- Carries dusty air from a floating brush housing to a fixed dust bin in a robot vacuum. The bin slides away rearward, so nothing may fasten to it.
- Datum: centre of the housing neck's end; z rearward, y down, in mm.
- Neck: 43.6 × 17.6 outside at its end, corners of radius 5; free for 4 ahead of its end.
- Bin: flat face at z = 8; mouth 40 wide, from y = -7 to 6.
- Motion: the neck turns about an axis 75 ahead and 12.6 below. It sinks 2° (2.6 down) and rises 6° (7.8 up, 1.7 away from the bin).
- The housing weighs little and must still sink by itself.
- Surrounding opening: 55 wide.
- Up to 5 kPa of suction; dust and hair.
- Yearly need: 50,000.

A soft, light joint that slides on the bin's face suits silicone, compression moulded. Its fold is stripped off the core. It is 1 mm thick at the sleeve, but only 0.5 to 0.8 mm on the slanting walls behind it. How far 5 kPa draws these walls in is untested: try a cast sample with the air inlet blocked before the mould is ordered.

The front sleeve is 43.5 × 17.5 mm inside. That is only 0.1 mm less than the 43.6 × 17.6 mm neck, which is within a rubber moulding's tolerance, so by itself the sleeve may sit loose, while suction pulls it toward the bin with about 1 N. I therefore bond the 3 mm that overlap the neck, all round, with neutral-cure silicone adhesive. The neck is 114 mm round, so the bond has 340 mm² and carries 0.003 N/mm², less than a hundredth of what such adhesive holds. Wipe both faces with isopropanol first, and leave the bin out for a day while the bond cures, since its push could shift the sleeve.

Behind it, one fold stands 5 mm out from the air passage and gives way easily. Free, the lip stands 9.4 mm behind the neck's end, against a gap of 8 mm, so the bin presses it in by 1.4 mm.

Since the housing rises much further than it sinks, the lip reaches 5.4 mm further down than up. With the neck 7.8 mm up, its lower edge is still below the mouth.

The lip also leans 3° toward the bin at its top, which draws away as the housing rises. It seals up to about 4°; at 6° it covers the mouth but no longer presses on it. I accept that leak for the sake of a light touch.

CAD program (build123d, mm):

```python
"""Throat bellows. Its sleeve is bonded to the housing's neck with silicone adhesive. It is drawn free: the bin's face presses it in, lightly enough for the housing to sink by its weight. z runs rearward from the neck's end."""

from build123d import *

WALL = 2
THROAT_W, THROAT_Z, THROAT_END = 40, (25, 39), -55
BIN_FRONT = -63


def rect(x0, x1, y0, y1, r=0):
    with BuildSketch() as sketch:
        with Locations(((x0 + x1) / 2, (y0 + y1) / 2)):
            if r:
                RectangleRounded(abs(x1 - x0), abs(y1 - y0), r)
            else:
                Rectangle(abs(x1 - x0), abs(y1 - y0))
    return sketch.face()


def oblong(width, height, at=(0, 0), r=0):
    return rect(at[0] - width / 2, at[0] + width / 2, at[1] - height / 2, at[1] + height / 2, r)


BELLOWS_T, BELLOWS_SQUEEZE, BELLOWS_SLANT = 1, 1.4, 3  # the lip leans toward the bin at its top, which draws away as the housing rises
BELLOWS_LIP = Plane.XY.offset(THROAT_END - BIN_FRONT + BELLOWS_SQUEEZE).rotated((-BELLOWS_SLANT, 0, 0))
BELLOWS_FOLDS = [(Plane.XY.offset(-3), WALL - 0.25, 0), (Plane.XY.offset(0.8), WALL - 0.25, 0), (Plane.XY.offset(3.4), WALL + 3, 1.2), (Plane.XY.offset(6.2), WALL - 1.6, 3.8), (BELLOWS_LIP, WALL + 1.1, 5.4)]


def bellows_rings(wall=0):
    return [plane * oblong(THROAT_W + 2 * (more + wall), THROAT_Z[1] - THROAT_Z[0] + 2 * (more + wall) + drop, (0, drop / 2), 3 + more + wall) for plane, more, drop in BELLOWS_FOLDS]


with BuildPart() as part:
    loft(bellows_rings(BELLOWS_T), ruled=True)
    loft(bellows_rings(), ruled=True, mode=Mode.SUBTRACT)

result = part.part
```
